- Shares out closing and opening air to four pneumatic clamps, and carries the whole gripper on its robot adapter.
- Datum: the middle of its face on the beam; x along the beam.
- Beam side: M6 slot nuts in two rows, 20 mm above and below the middle; two 6 mm dowels at x = ±55 on the centreline.
- Adapter side: the same dowels, 32 mm long, which need 3.5 mm in the beam and at least 8 mm in the adapter; four M6 screws at x = ±55, 20 mm above and below.
- Air at 6 bar: two supply hoses from above, and at each end one outlet per circuit. All fittings are M6 with a 3.5 mm thread and need a 10 mm seat.
- Load: 320 N and about 50 N m from the moving gripper.
- Room: 140 × 65 mm.
- 300 made yearly.

At 300 a year a block milled from 6061-T6 plate and drilled in a jig needs no casting tool. Anodising protects it.

The block is 126 × 56 × 20 mm. With 3.5 mm of dowel in the beam, 20 mm of thickness leaves 8.5 mm for the adapter. The four adapter screws stand 40 mm apart in height, so 50 N m pulls each of the two loaded ones with 50 / (2 × 0.04) = 625 N, which is light for M6.

Two 5 mm galleries run from end to end, 9.5 mm above and below the middle. They also lie at different depths, 13.5 and 6.5 mm from the beam. The lower gallery's inlet can therefore pass the upper gallery with 2 mm of metal between them.

The middle is cut back by 10 mm above and below. The inlet fittings sit in the upper recess, and the cuts save mass. Screws to the beam are sunk 8 mm, clear of the adapter.

The part in FreeCAD (millimetres):

```python
"""Manifold. The beam's rear face is z = 0; x runs along the beam and y points down."""

import FreeCAD as App
import Part
from FreeCAD import Vector

SIDES = (1, -1)
M6_CLEAR = 6.6
SLOT_AT = 20  # the beam's slots, above and below the middle
MOUNT_L = 126
MOUNT_H = 56
MOUNT_R = 6
MOUNT_X = 55
MOUNT_SINK = 11
DOWEL_D = 6
MANIFOLD_T, MANIFOLD_WAIST, MANIFOLD_SCREW_X, MANIFOLD_SEAT = 20, (54, 36), 36, 12
GALLERIES, GALLERY_D, INLET_X, AIR_THREAD, AIR_THREAD_L = [(-9.5, 13.5), (9.5, 6.5)], 5, 12, 6, 5  # closing, opening
TIGHT = 0.02


def rounded(corners):
    """A face through square corners (x, y, radius)."""
    points = [Vector(x, y, 0) for x, y, _ in corners]
    arcs = []
    for i, (_, _, r) in enumerate(corners):
        p = points[i]
        u = (points[i - 1] - p).normalize()
        v = (points[(i + 1) % len(points)] - p).normalize()
        centre = p + (u + v) * r
        middle = centre - (u + v).normalize() * r
        arcs.append((p + u * r, middle, p + v * r))
    edges = []
    for arc, following in zip(arcs, arcs[1:] + arcs[:1]):
        edges.append(Part.Arc(*arc).toShape())
        edges.append(Part.LineSegment(arc[2], following[0]).toShape())
    return Part.Face(Part.Wire(edges))


def both_ways(half):
    """Corners above the x axis, followed by their mirror images."""
    return half + [(x, -y, r) for x, y, r in reversed(half)]


def mount_dowels():
    return [(s * MOUNT_X, 0) for s in SIDES]


def manifold_screws():
    return [(s * MANIFOLD_SCREW_X, t * SLOT_AT) for s in SIDES for t in SIDES]


def adapter_screws():
    return [(s * MOUNT_X, t * SLOT_AT) for s in SIDES for t in SIDES]


def inlet_depths():
    return [MANIFOLD_WAIST[1] / 2 + y for y, _ in GALLERIES]


def manifold_outline():
    x, y, (a, b) = MOUNT_L / 2, MOUNT_H / 2, (size / 2 for size in MANIFOLD_WAIST)
    return rounded(both_ways([(-x, y, MOUNT_R), (-a, y, 2), (-a, b, MOUNT_R), (a, b, MOUNT_R), (a, y, 2), (x, y, MOUNT_R)]))


def along_x(diameter, length, x, y, z):
    """A cylinder from (x, y, z) towards +x, its seam on the +y side, away from the inlets."""
    cylinder = Part.makeCylinder(diameter / 2, length)
    cylinder.Placement = App.Placement(Vector(x, y, z), App.Rotation(Vector(1, 1, 1), 120))
    return cylinder


manifold = manifold_outline().extrude(Vector(0, 0, MANIFOLD_T))

cuts = []
for x, y in manifold_screws():
    cuts.append(Part.makeCylinder(M6_CLEAR / 2, MANIFOLD_T, Vector(x, y, 0)))
    cuts.append(Part.makeCylinder(MOUNT_SINK / 2, MANIFOLD_T - MANIFOLD_SEAT, Vector(x, y, MANIFOLD_SEAT)))
for x, y in adapter_screws():
    depth = MANIFOLD_SEAT + 1
    cuts.append(Part.makeCylinder(5 / 2, MANIFOLD_T, Vector(x, y, 0)))
    cuts.append(Part.makeCylinder(3, depth, Vector(x, y, MANIFOLD_T - depth)))  # M6
for x, y in mount_dowels():
    cuts.append(Part.makeCylinder((DOWEL_D - TIGHT) / 2, MANIFOLD_T, Vector(x, y, 0)))

# The manifold's outlets, in its ends
for y, z in GALLERIES:
    cuts.append(along_x(GALLERY_D, MOUNT_L, -MOUNT_L / 2, y, z))
    cuts.append(along_x(AIR_THREAD, AIR_THREAD_L, -MOUNT_L / 2, y, z))
    cuts.append(along_x(AIR_THREAD, AIR_THREAD_L, MOUNT_L / 2 - AIR_THREAD_L, y, z))

# Its inlets, in its upper edge
for s, (_, z), depth in zip(SIDES, GALLERIES, inlet_depths()):
    port = Vector(s * INLET_X, -MANIFOLD_WAIST[1] / 2, z)
    cuts.append(Part.makeCylinder(GALLERY_D / 2, depth, port, Vector(0, 1, 0)))
    cuts.append(Part.makeCylinder(AIR_THREAD / 2, AIR_THREAD_L, port, Vector(0, 1, 0)))

for tool in cuts:
    manifold = manifold.cut(tool)

result = manifold
Part.show(result)
```
